Under the starboard wing of an unmanned aircraft sits a packed landing airbag in a container. We need the lid that is bonded to the container's underside and fills the opening in the wing's lower skin, flush with it.

The opening is 305 mm along the span and 374 mm fore and aft, with 20 mm corner radii. Below the wing's chord plane the skin lies 69, 72 and 69 mm deep along the inboard edge (rear, middle, front), and 62, 61 and 55 mm along the outboard edge.

Four M5 cap screws go up through lid and container. From the opening's rear inboard corner, outboard then forward, they are at (58, 50.5), (41.5, 320), (262.6, 63) and (246.1, 332.5) mm. Their 8.5 mm heads must pass the lid.

Air suction is about 60 N at top speed, with rain and dust. 20 a year.

The surface is part of a long cone of about 6 m radius, so a flat 2 mm sheet could be sprung onto the container without a press tool. In aluminium it would weigh 0.6 kg, though, and pull at the glue for good. At 20 a year I print it in PA12 powder, which needs no tool either and gives the curve directly.

The lid is 301 × 370 mm with 18 mm corners. That leaves 2 mm all round for the scatter of skin and container, and lets the lid leave the opening freely.

It is 2 mm thick, but 1.6 mm in a 10 mm border along its edge and round its holes, and follows the wing's lower surface. The container's floor backs it over all but that border, so the 60 N of suction goes into the glue and hardly bends it. The weight is about 0.22 kg.

Four 10 mm holes let the 8.5 mm screw heads through. The screws then clamp the container and not the nylon, and the airbag comes out with its lid still bonded on.

For a landing the bag must burst out downward, and the lid has no tear line: glued to the container's fixed walls and screw wells as well, it could hold the bag in. So the glue lies on the container's floor only, and the bag throws off floor and lid together. The glue keeps 10 mm clear of the lid's edge and of its four holes. In that border the lid's inner face is sunk by 0.4 mm, so that squeezed-out glue doesn't bridge to the walls and wells.

I ask the container's designer for a floor that covers the glue area of 955 cm², with the fixed walls at most 5 mm wide and the screw wells at most 20 mm across, which leaves squeezed-out glue 5 mm of room. It must keep out rain and dust and stay on under 120 N, twice the suction, but come off whole when the bag fills; 120 N is only 1.3 kPa on that area. I also ask for one bag to be filled with its lid on before the first flight. Until the container has that floor, the danger stands and the lid must not be made.

CAD program (FreeCAD, mm):

```python
"""Right airbag lid.

x outboard, y forward from the wing's trailing edge, z up from the chord plane.
The opening's rear inboard corner is at x = 300, y = 813.
"""

import math
import FreeCAD as App
import Part
from FreeCAD import Vector

COVER_T = 2
BUTT = 0.09  # half the glue line between two skins
WING_Y, TRAIL_SWEEP = 200, 3.5
EDGE = 1  # half thickness of a trailing edge
WING_BOTTOM = ((0.25, 0.025), (0.48, 0.048), (0.65, 0.042), (0.93, 0.029), (1, 0.018), (1, 0))
TIP_X = 1950
WING = ((145, 0, 1935), (TIP_X, 0, 545))
WING_BAG = ((302, 603), (815, 1185))
WING_BAG_R = 18
GLUE_INSET, GLUE_RELIEF = 10, 0.4  # width and depth of the sunk border that keeps glue off the container's walls and screw wells
BEARER_XS = (410, 615)
BAG_SCREW_YS = (1040, 1310)


def smooth(points):
    curve = Part.BSplineCurve()
    curve.interpolate(Points=points, Parameters=[float(k) for k in range(len(points))])
    return curve.toShape()


def ruled(first, last):
    """The solid between two outlines, edge to edge."""
    sides = [Part.makeRuledSurface(a, b) for a, b in zip(first, last)]
    ends = [Part.Face(Part.Wire(outline)) for outline in (first, last)]
    return Part.makeSolid(Part.Shell(sides + ends))


def block(xs, ys, zs, radius):
    """A box between limits, with its upright edges rounded."""
    box = Part.makeBox(xs[1] - xs[0], ys[1] - ys[0], zs[1] - zs[0], Vector(xs[0], ys[0], zs[0]))
    return box.makeFillet(radius, [e for e in box.Edges if e.BoundBox.ZLength > 1])


def screw_bores(diameter):
    return [Part.makeCylinder(diameter / 2, 150, Vector(p.x, p.y, -150)) for p in WING_BAG_SCREWS]


def bezier(points, t):
    while len(points) > 1:
        points = [a + (b - a) * t for a, b in zip(points, points[1:])]
    return points[0]


def foil(x, wall=0, count=20):
    """The underside of the aerofoil at span x, from quarter chord to leading edge; wall takes it inward, square to the skin."""
    (x0, trail0, lead0), (x1, trail1, lead1) = WING
    share = (x - x0) / (x1 - x0)
    trail, lead = trail0 + (trail1 - trail0) * share, lead0 + (lead1 - lead0) * share
    chord, sweep, taper = lead - trail, (trail1 - trail0) / (x1 - x0), (lead1 - trail1 - lead0 + trail0) / (x1 - x0)
    poles = [Vector(x, trail + u * chord, h * chord + EDGE * (h > 0)) for u, h in WING_BOTTOM]
    points = []
    for k in range(count + 1):
        t = k / count
        p = bezier(poles, t)
        run = bezier(poles[1:], t) - bezier(poles[:-1], t)
        run.normalize()
        drift = -run.z * (sweep + (p.y - trail) / chord * taper) + run.y * (p.z - EDGE) / chord * taper
        inset = wall * math.hypot(1, drift)
        points.append(Vector(x, p.y + inset * run.z, inset * run.y - p.z))
    return points


WING_FRAME = App.Placement(Vector(0, WING_Y, 0), App.Rotation(Vector(0, 0, 1), -TRAIL_SWEEP))  # x along the trailing edge


def skin_blank(limits, thickness):
    """A skin between two stations."""
    def section(x):
        outer, inner = foil(x), foil(x, thickness)
        outer[-1].z = inner[-1].z = -BUTT
        return [smooth(outer), Part.makeLine(outer[-1], inner[-1]), smooth(inner), Part.makeLine(inner[0], outer[0])]

    return ruled(*map(section, limits))


def make_right_airbag_lid():
    """It is glued to the container's floor only, which the filling bag throws off."""
    glue = block(*((low + GLUE_INSET, high - GLUE_INSET) for low, high in WING_BAG), (-150, 0), WING_BAG_R - GLUE_INSET)
    glue = glue.cut(screw_bores(10 + 2 * GLUE_INSET))

    # follows the skin, outside the glue area
    relief = skin_blank((WING_BAG[0][0] - 5, WING_BAG[0][1] + 5), COVER_T)
    relief = relief.translated(Vector(0, 0, COVER_T - GLUE_RELIEF)).cut(glue)

    part = skin_blank(WING_BAG[0], COVER_T)
    part = part.common(block(*WING_BAG, (-150, 0), WING_BAG_R))
    part = part.cut(relief)
    return part.cut(screw_bores(10))


WING_BAG_SCREWS = [WING_FRAME.inverse().multVec(Vector(x, y, 0)) for x in BEARER_XS for y in BAG_SCREW_YS]

result = make_right_airbag_lid()
Part.show(result)
```
